On a gear grinder, a swivelling disc is locked against the front of a cast column by two clamps. Each clamp is pulled from the column's far side, where the operator can reach a nut. Design the bolt between clamp and nut.

- Datum: the column face on which the nut seats. A 21 mm hole runs from there through the column, 445 mm deep.
- The clamp lies beyond it, with a thread M20 x 2.5 from 475 to 505 mm.
- The nut is closed at its outer end: M16, 24 mm of thread in a hole 28 mm deep.
- The bolt goes in from the nut's side, with the clamp already in place.
- The nut is tightened with up to 100 N m, and slackened at every change of helix angle.
- Oil mist reaches the clamp's end.
- Two per machine, 120 a year.

This is a long stud, 527 mm overall, because it must slide through the column and then screw into the clamp. The 20 mm shank passes the 21 mm hole. Its M20 thread is 36 mm long, so it fills the clamp's 30 mm and stands 2 mm proud.

At the other end it steps down to M16. The step lies 8 mm inside the column, so the nut meets the column's face first and pulls. The stud stands out 20 mm and stays 8 mm clear of the nut's floor; if it touched there, tightening would no longer pull the clamp.

I set the stud in the clamp with medium-strength threadlocker. Without it, the stud could turn out with the nut at each slackening. The nut's thread ends only 4 mm beyond the stud's tip, short of the floor, so after about two turns of M20 the stud would jam there. On assembly, the hole and the M20 threads of stud and clamp are degreased. The threadlocker goes into the clamp's thread, as the stud would wipe its own off along the 445 mm hole. Two thin M16 nuts, locked against each other on the outer end, serve to screw the stud in until 20 mm stands out. The threadlocker cures before the clamp's nut goes on.

At 100 N m the pull is about 100 / (0.2 × 0.016) = 31 kN. The weakest section is the 13 mm thread relief beside the step: 31,250 / 133 = 235 MPa, with the twist of tightening on top. I therefore turn and thread it from 42CrMo4 bright bar. Both ends have 1.5 mm chamfers to start the threads.

CAD program (FreeCAD, mm):

```python
"""Clamp bolt. z = 0 is the column face on which the nut seats; z points out toward the nut, so depths into the column are negative."""

import FreeCAD as App
import Part
from FreeCAD import Vector

THREAD_RELIEF = (4, 1.5)
LARGE_KIT = dict(foot=75)  # the disc's front face lies this far short of Z_SCREW_Y
Z_SCREW_Y = 565
COLUMN_Y = (15, 460)
CLAMP_BOLT_D = 20
CLAMP_NUT = dict(thread=16, deep=28)
CLAMP = dict(t=30)
DISC_Y = (COLUMN_Y[1], Z_SCREW_Y - LARGE_KIT["foot"])
CLAMP_BOLT_Z = (COLUMN_Y[0] - DISC_Y[1] - CLAMP["t"] - 2, CLAMP_NUT["deep"] - 8)


def stepped(start, *steps):
    """A shaft along z from start; each step is (diameter, z where it ends)."""
    cylinders = []
    for d, end in steps:
        cylinders.append(Part.makeCylinder(d / 2, end - start, Vector(0, 0, start)))
        start = end
    return cylinders[0].multiFuse(cylinders[1:]).removeSplitter()


# the groove in which a threading tool runs out lies between shank and thread
bolt = stepped(
    CLAMP_BOLT_Z[0],
    (CLAMP_BOLT_D, -8),  # its M20 end is set in the clamp with threadlocker
    (CLAMP_NUT["thread"] - 2 * THREAD_RELIEF[1], -8 + THREAD_RELIEF[0]),
    (CLAMP_NUT["thread"], CLAMP_BOLT_Z[1]),
)
ends = [e for e in bolt.Edges if any(abs(e.CenterOfMass.z - z) < 1e-4 for z in CLAMP_BOLT_Z)]
bolt = bolt.makeChamfer(1.5, ends)

result = bolt
Part.show(result)
```
